Four motor leads run through a robot's forearm, which rolls by ±280° and twists them behind the wrist; this part must keep that twist from reaching the plugs. It sits in a smooth steel bore of Ø150 mm, with nothing to screw to and at least 20 mm of length free. From the bore's centre the leads lie at (8, 30) and (−8, −30), 12 mm thick, and at (−24, 24) and (24, −24), 8 mm thick. The plugs are already on the leads when it is fitted. There may be some grease, and 300 are wanted yearly.

The leads must be gripped without a sharp edge, in a bore that offers only its wall. A disc of soft rubber does both. NBR stands grease, and a flat disc is cut by water jet from sheet, with no mould to pay for at this volume. A laser would char the edges of rubber this thick, and burnt NBR gives off poisonous fumes.

I make the disc Ø151.5, so it is squeezed by 1.5 mm in the bore and stays there by friction. Each hole is 0.5 mm smaller than its lead: 11.5 mm for the thick ones and 7.5 mm for the thin ones. The squeeze in the bore closes them a little more.

The thickness is 10 mm, enough that the disc does not tip over and that each lead is held over a length rather than on an edge.

The plugs are too large for the holes. The fitter therefore slits the disc from its rim to each hole with a knife and lays the leads in; once in the bore, the slits are pressed shut.

The model, in CadQuery:

```python
"""Wrist cable holder. It grips the leads, so that their twist stays off the plugs."""

import cadquery as cq

PIPE_HUB_BORE = 150
HOLDER_T = 10
HOLDER_SQUEEZE = 1.5
WRIST_LEADS = {(5, 0): (8, 30, 12), (5, 1): (-24, 24, 8), (6, 0): (-8, -30, 12), (6, 1): (24, -24, 8)}

# it is slit to each hole with a knife when it is fitted
disc = cq.Workplane("XY").circle((PIPE_HUB_BORE + HOLDER_SQUEEZE) / 2).extrude(HOLDER_T)
for x, y, d in WRIST_LEADS.values():
    disc = disc.cut(cq.Workplane("XY").center(x, y).circle(d / 2 - 0.25).extrude(HOLDER_T))

result = disc
```
